- This part spans two parallel frame rails and carries the foot of a round tube that stands on them. One sits under a backrest upright, another under a seat post.
- Datum: midway between the rails, level with their crowns.
- Rails: 60 mm diameter, 90 mm between centres.
- Standing tube: 76.2 mm diameter, closed at the top, leaning up to 13.5° along the rails. The upright leans 8° and stands 12 mm forward of the part's centre; the post is central.
- Two 6 mm webs, 58 wide and 20 deep, are welded beneath, 28 mm before and behind the tube's centre.
- Load: up to 2,700 N × 0.42 m = 1,130 Nm along the rails, if the upright takes it all.
- All joints are welded, then the frame is coated.
- Needed: 3,000 a year.

The tube must stand on something flat, while the rails offer only two round crowns with a gap between. I use 4 mm S355 plate, laser cut and folded down at both ends.

The flat deck is 114 × 84 mm. The upright's foot reaches 12 + 38.5 = 50.5 mm from the centre, which leaves 6.5 mm for its weld. Across the rails, 3.9 mm remains on each side. The deck's edges end 3 mm short of the rail crowns, where the gap is only 0.15 mm and easily welded.

The end tongues drop 28 mm between the rails and stiffen the deck's ends. They are 48 mm wide at the top and coped to the rails' curve. At that width they first meet the rails 8.6 mm down, just below the fold's 8 mm inside radius, so the cope stays out of the bend.

A 5 mm hole in the middle vents the closed tube above.

CAD program (FreeCAD, mm):

```python
"""Bridge."""

import math

import FreeCAD as App
import Part
from FreeCAD import Vector

SHEET = 4
VENT = 5
RAIL_D = 60
RAIL_Y = 45
BRIDGE_L, BRIDGE_DECK, BRIDGE_TONGUE, BRIDGE_DROP = 140, 84, 48, 28
BRIDGE_BEND = 8  # a fold that S355 bears, with the tongues narrow enough to meet the rails below it


def bend(cx, radius, start, end):
    circle = Part.Circle(Vector(cx, -BRIDGE_BEND, 0), Vector(0, 0, 1), radius)
    return Part.Arc(circle, start, end)


x, inner, outer_r = BRIDGE_L / 2, BRIDGE_L / 2 - SHEET, BRIDGE_BEND + SHEET
flat = x - outer_r
profile = [
    Part.LineSegment(Vector(-x, -BRIDGE_DROP, 0), Vector(-x, -BRIDGE_BEND, 0)),
    bend(-flat, outer_r, math.pi / 2, math.pi),
    Part.LineSegment(Vector(-flat, SHEET, 0), Vector(flat, SHEET, 0)),
    bend(flat, outer_r, 0, math.pi / 2),
    Part.LineSegment(Vector(x, -BRIDGE_BEND, 0), Vector(x, -BRIDGE_DROP, 0)),
    Part.LineSegment(Vector(x, -BRIDGE_DROP, 0), Vector(inner, -BRIDGE_DROP, 0)),
    Part.LineSegment(Vector(inner, -BRIDGE_DROP, 0), Vector(inner, -BRIDGE_BEND, 0)),
    bend(flat, BRIDGE_BEND, 0, math.pi / 2),
    Part.LineSegment(Vector(flat, 0, 0), Vector(-flat, 0, 0)),
    bend(-flat, BRIDGE_BEND, math.pi / 2, math.pi),
    Part.LineSegment(Vector(-inner, -BRIDGE_BEND, 0), Vector(-inner, -BRIDGE_DROP, 0)),
    Part.LineSegment(Vector(-inner, -BRIDGE_DROP, 0), Vector(-x, -BRIDGE_DROP, 0)),
]
tongues = Part.Face(Part.Wire([curve.toShape() for curve in profile]))
tongues = tongues.extrude(Vector(0, 0, BRIDGE_TONGUE))
tongues = tongues.translated(Vector(0, 0, -BRIDGE_TONGUE / 2))

deck_l = BRIDGE_L - 2 * outer_r - 2
deck = Part.makeBox(deck_l, SHEET, BRIDGE_DECK, Vector(-deck_l / 2, 0, -BRIDGE_DECK / 2))
corners = [e for e in deck.Edges if abs(e.tangentAt(e.FirstParameter).y) > 0.99]
deck = deck.makeFillet(SHEET, corners)

rails = [
    Part.makeCylinder(RAIL_D / 2, 2 * BRIDGE_L, Vector(-BRIDGE_L, -RAIL_D / 2, z), Vector(1, 0, 0))
    for z in (-RAIL_Y, RAIL_Y)
]
vent = Part.makeCylinder(
    VENT / 2, 4 * SHEET, Vector(0, -2 * SHEET, 0), Vector(0, 1, 0)
)  # vents the tube that stands on it

result = tongues.fuse(deck).removeSplitter()
for tool in rails + [vent]:
    result = result.cut(tool)
Part.show(result)
```
